Please design the stern closure of a glider's pressure hull, 20 a year, for sea water at 20 bar. It also carries the tail and every outside connection at that end.

Datum: the tube's end, z inward, x across, y up. The aluminium tube is 75 mm outside. Its mouth is 72 mm to z = 6.7 and tapers to a 70.5 H8 bore from z = 8 to 22. M3 screws enter at z = 4.5, at 105° and -75° from x.

Four M10 × 1 units with 16 mm collars and their own face seals go in from outside at (±14, ±15). A zinc anode takes an M3 screw at (21, 0).

The tail's hub has a 65.5 mm bore, 6.8 deep, with its front face at z = -3. Inside it a foot, within 58 mm diameter, is bolted to the cap by M3 screws at (±8.5, ±25). Two more M3 screws enter the hub top and bottom at z = -6.3.

Sea pressure should help the seals here, so all four units sit on the outer face, where it pushes their collars onto their rings. That face is flat across the whole recess.

The cap is 6061-T6, turned from both ends, milled for ports and threads, and anodised with the anode's thread masked, so that its screw meets bare metal. The plate is 8 mm thick over a 54 mm circle: 1.24 × 2 × (27/8)² = 28 MPa as a plain disc, before the holes' stress concentration. A 3 mm rim passes the end load to the tube.

The M3 holes for tail and anode are blind, with 4.8 mm of thread and 1.7 mm of metal beyond the drill point, so they open no leak path. Two O-rings, 66 × 2.5, run in grooves at z = 9 and 14, inboard of the tube screws.

A 65.2 mm spigot, 6.5 long, centres the tail. Its inside is 58.6 mm, which clears the foot. Notches in the rim take a blade for removal.

The model, in build123d:

```python
"""Rear cap."""

import math
from build123d import *

def mirrored(u, v):
    return [(-u, v), (u, v)]


PITCH = {1.6: 0.35, 2: 0.4, 3: 0.5, 4: 0.7, 5: 0.8, 6: 0.75, 8: 1, 10: 1}  # M6 and up are the fine series of the ports
TAP_DRILL = {1.6: 1.25, 2: 1.6, 3: 2.5, 4: 3.3, 5: 4.2, 6: 5.3, 8: 7, 10: 9}
DRILL_ANGLE = 140
EDGE = 0.3  # lead-in of bores and broken edges
HULL_R = 37.5
RIM = 3
SEAL_BORE = 70.5
MOUTH_D = 72
MOUTH_L = 6.7
TUBE_SCREW_Z, TUBE_SCREW_ANGLES = 4.5, (75, 255)  # flush, and outboard of the seals; angles as seen from outside
SPIGOT_R, SPIGOT_L, CAP_ROOM_R = SEAL_BORE / 2 - 0.03, 20, 31.5  # f7
COLLAR_R = MOUTH_D / 2 - 0.05
GROOVES, GROOVE_W, GROOVE_R = (9, 14), 3, SEAL_BORE / 2 - 2  # O-ring 66 x 2.5, squeezed 20%
CAP_PLATE = (-1, 8)
REAR_PLATE_T, REAR_ROOM_R, REAR_THREAD = 8, 27, 4.8  # the sea presses each port onto its seal; the M3 holes of yoke and anode are blind
YOKE_SPIGOT_R, YOKE_SPIGOT_L, YOKE_ROOM_R = 32.6, 6.5, 29.3
PRY_ANGLES, PRY_NOTCH = (90, 270), (20, 1.5, 2.5)  # two notches in the rim take a blade: the cutter's diameter, width, depth
REAR_ANODE_AT = (-21, 0)
REAR_PORTS = DEPTH_PORT, ANTENNA_PORT, RELIEF_PORT, CHARGE_PORT = [*mirrored(14, 15), *mirrored(14, -15)]
YOKE_SCREW_Z = 3.3
YOKE_BOLTS = [*mirrored(8.5, 25), *mirrored(8.5, -25)]
DOWN = (Align.CENTER, Align.CENTER, Align.MAX)


def polar(r, angle):
    return r * math.cos(math.radians(angle)), r * math.sin(math.radians(angle))


def level(z, points, facing=1):
    """Places on a face at height z that looks up (1) or down (-1)."""
    return Locations(*[Location((u, v, z), (0 if facing > 0 else 180, 0, 0)) for u, v in points])


def mouth(point, outward):
    return Location(Plane(origin=point, z_dir=outward))


def radial(r, angle, z):
    """A place on a round face about the z axis that looks outward."""
    return Rot(0, 0, angle) * Pos(r, 0, z) * Rot(0, 90, 0)


def turn(profile, mode=Mode.ADD):
    """Revolves a list of (radius, z) about the piece's z axis."""
    revolve(Plane.XZ * Face(Wire.make_polygon([(r, z, 0) for r, z in profile])), Axis.Z, mode=mode)


def bore(d, depth, lead=0):
    """A flat-bottomed hole at the current places, with a lead-in."""
    Cylinder(d / 2, depth, align=DOWN, mode=Mode.SUBTRACT)
    if lead:
        Cone(d / 2, d / 2 + lead, lead, align=DOWN, mode=Mode.SUBTRACT)


def point_length(d):
    return d / 2 / math.tan(math.radians(DRILL_ANGLE / 2))


def drill(d, depth):
    """A drilled hole that ends in the drill's point."""
    bore(d, depth)
    with Locations((0, 0, -depth)):
        Cone(0, d / 2, point_length(d), align=DOWN, mode=Mode.SUBTRACT)


def drilled_depth(size, thread):
    return thread + 2 * PITCH[size]


def tap(size, thread):
    """A blind tapped hole."""
    bore(size, thread)
    drill(TAP_DRILL[size], drilled_depth(size, thread))


def spigot_profile():
    """From the rim to the spigot's end, with its lead-in; z = 0 is the tube's end."""
    return [(HULL_R, -RIM + EDGE), (HULL_R, 0), (COLLAR_R, 0), (COLLAR_R, MOUTH_L - 0.2), (SPIGOT_R, MOUTH_L + 1),
            (SPIGOT_R, SPIGOT_L - 2), (SPIGOT_R - 0.55, SPIGOT_L)]


CAP_BACK = -RIM - YOKE_SPIGOT_L
REAR_CAP_PROFILE = [(0, -RIM), (YOKE_ROOM_R, -RIM), (YOKE_ROOM_R, CAP_BACK), (YOKE_SPIGOT_R - 0.5, CAP_BACK), (YOKE_SPIGOT_R, CAP_BACK + 0.5),
                    (YOKE_SPIGOT_R, -RIM), (HULL_R - EDGE, -RIM), *spigot_profile(), (CAP_ROOM_R, SPIGOT_L), (CAP_ROOM_R, CAP_PLATE[1]),
                    (REAR_ROOM_R, CAP_PLATE[1]), (REAR_ROOM_R, REAR_PLATE_T - RIM), (0, REAR_PLATE_T - RIM)]
TUBE_SINK_D = 4
TUBE_THREAD = 5.3
PRY_R = HULL_R - PRY_NOTCH[2] + PRY_NOTCH[0] / 2
REAR_SCREW_ANGLES = [180 - angle for angle in TUBE_SCREW_ANGLES]  # the same screws in this model's x and y, which are seen from inside


def grooves_screws_and_notches(screw_angles):
    for z in GROOVES:
        turn([(GROOVE_R, z), (HULL_R, z), (HULL_R, z + GROOVE_W), (GROOVE_R, z + GROOVE_W)], Mode.SUBTRACT)
    with Locations(*[radial(COLLAR_R, angle, TUBE_SCREW_Z) for angle in screw_angles]):
        tap(3, TUBE_THREAD)
        bore(3, 1, (TUBE_SINK_D - 3) / 2)
    with level(0, [polar(PRY_R, angle) for angle in PRY_ANGLES]):
        bore(*PRY_NOTCH[:2])


REAR_TAPS = [*YOKE_BOLTS, (-REAR_ANODE_AT[0], REAR_ANODE_AT[1])]

with BuildPart() as cap:
    turn(REAR_CAP_PROFILE)
    grooves_screws_and_notches(REAR_SCREW_ANGLES)
    with level(-RIM, REAR_PORTS, -1):
        bore(10, REAR_PLATE_T)
    with level(-RIM, REAR_TAPS, -1):
        tap(3, REAR_THREAD)
    with Locations(*[mouth((0, side * YOKE_SPIGOT_R, -RIM - YOKE_SCREW_Z), (0, side, 0)) for side in (1, -1)]):
        bore(3, 5)

result = cap.part
```
